Design the closure for the rear of a 20 mm air cylinder. Depths are measured inward from the housing's rear face, beyond which nothing may project.

- Seat: 21 mm H8 to 6.2 mm deep, then a cone of 30° to the axis down to the 20 mm barrel.
- Snap ring: 18.5 mm inside diameter, 1 mm thick, inner face at 2.8 mm. It holds the part against pressure.
- Static seal: O-ring 18 x 1.5 mm.
- Rubber buffer: rests on this part at 7.0 mm. Its 1 mm thick foot has a 13.6 mm hole, which widens to 14.4 mm above. It must stay on without glue.
- Piston nut: M6, 10 mm across flats, down to 4.8 mm; the rod's end reaches 4.0 mm. Both can come 1.6 mm nearer in a hard stop.
- Air enters the barrel wall from 7.8 to 9.8 mm.
- Load: 10 bar, and blows of 1.3 kN through the buffer.
- 2,000 a year.

Everything here is round, so I turn the cap from 6061-T6 bar and anodise it. The 20.9 mm flange ends in a cone that meets the seat's shoulder. An O-ring groove with an 18.6 mm floor leaves 1.2 mm for the 1.5 mm cord, a squeeze of one fifth.

A 16.4 mm collar passes through the snap ring and stops 0.6 mm inside the rear face. On the other side a 13.6 mm boss with a 14.4 mm lip holds the buffer by its foot. There is no neck beside the buffer, so the air inlet stays open.

The nut and the rod's end need a pocket, 12 mm wide and 6.3 mm deep. It clears the nut's 11.5 mm corners, and 0.3 mm remains under the rod after the full 1.6 mm. The floor is 1.5 mm thick; as a clamped disc at 10 bar it sees 0.75 x 1 x 6² / 1.5² = 12 MPa.

The part in build123d (millimetres):

```python
"""Rear cap: z = 0 is the face under the snap ring, 2.8 mm inside the housing's rear face, and +z points to the piston."""

import math
from build123d import *

EDGE = 0.2  # broken edges
LEAD = 0.3  # lead-in of bores and spigots
SEAL_ANGLE = 30  # lead-in where a seal passes
SEAL_SLOPE = math.tan(math.radians(SEAL_ANGLE))
COAT_ROOM = 0.03  # barrel and cover seats are cut so much over size, and anodising takes 0.02 back
SEAT = 21  # H8 when anodised
SEAT_D = SEAT + COAT_ROOM
SEAT_DEPTH = 6.2  # a cone follows, as the cover's shoulder and the piston's lead-in
COVER_DEPTH = 2.8  # the cover's face under the ring
COLLAR_D = 16.4
COLLAR_H = 2.2
COLLAR_CHAMFER = 0.6
COLLAR_ROOT_R = 0.5
COVER_PLAY = 0.1
COVER_D = SEAT - COVER_PLAY
ORING_LAND = 1.2
ORING_GROOVE_D = 18.6  # squeezes the cord by a fifth
ORING_GROOVE_W = 2
FLANGE_H = 4.2
FLANGE_END_D = SEAT_D - 2 * (COVER_DEPTH + FLANGE_H - SEAT_DEPTH) * SEAL_SLOPE
FLANGE_CONE = (COVER_D - FLANGE_END_D) / 2 / SEAL_SLOPE
LIP_D = 14.4  # keeps the buffer by its foot
LIP_H = 0.4
NUT_ROOM_D = 12  # clears the corners of the piston nut
NUT_ROOM_DEPTH = 6.3  # clears the rod's end over the buffer's whole travel
BUFFER_BORE = 13.6  # its foot, under the lip
BUFFER_FOOT = 1
CAP_H = FLANGE_H + BUFFER_FOOT + LIP_H


def rims(builder, *circles):
    """The round edges of a piece that have one of these (diameter, z)."""
    return [edge for edge in builder.edges().filter_by(GeomType.CIRCLE)
            if any(abs(2 * edge.radius - d) < 1e-3 and abs(edge.arc_center.Z - z) < 1e-3 for d, z in circles)]


def annulus(outer, inner, z=0):
    """A ring-shaped sketch at height z."""
    with BuildSketch(Plane.XY.offset(z)) as ring:
        Circle(outer / 2)
        Circle(inner / 2, mode=Mode.SUBTRACT)
    return ring.sketch


def half_section(*corners):
    """A sketch to revolve about z, through corners given as (diameter, z)."""
    with BuildSketch(Plane.XZ) as section:
        with BuildLine():
            Polyline([(d / 2, z) for d, z in corners], close=True)
        make_face()
    return section.sketch


def cover_blank(height):
    """The cap's outside: collar, flange with O-ring groove, and the buffer's boss and lip."""
    with BuildPart() as cover:
        revolve(half_section((0, -COLLAR_H), (COLLAR_D, -COLLAR_H), (COLLAR_D, 0), (COVER_D, 0),
                             (COVER_D, FLANGE_H - FLANGE_CONE), (FLANGE_END_D, FLANGE_H), (BUFFER_BORE, FLANGE_H),
                             (BUFFER_BORE, height - LIP_H), (LIP_D, height - LIP_H), (LIP_D, height), (0, height)), Axis.Z)
        extrude(annulus(SEAT_D, ORING_GROOVE_D, ORING_LAND), ORING_GROOVE_W, mode=Mode.SUBTRACT)
        fillet(rims(cover, (COLLAR_D, 0)), COLLAR_ROOT_R)
        chamfer(rims(cover, (COLLAR_D, -COLLAR_H)), COLLAR_CHAMFER)
        chamfer(rims(cover, (LIP_D, height)), EDGE)
    return cover.part


with BuildPart() as cap:
    add(cover_blank(CAP_H))
    with Locations((0, 0, CAP_H)):
        Hole(NUT_ROOM_D / 2, NUT_ROOM_DEPTH)
    chamfer(rims(cap, (NUT_ROOM_D, CAP_H)), LEAD)

result = cap.part
```
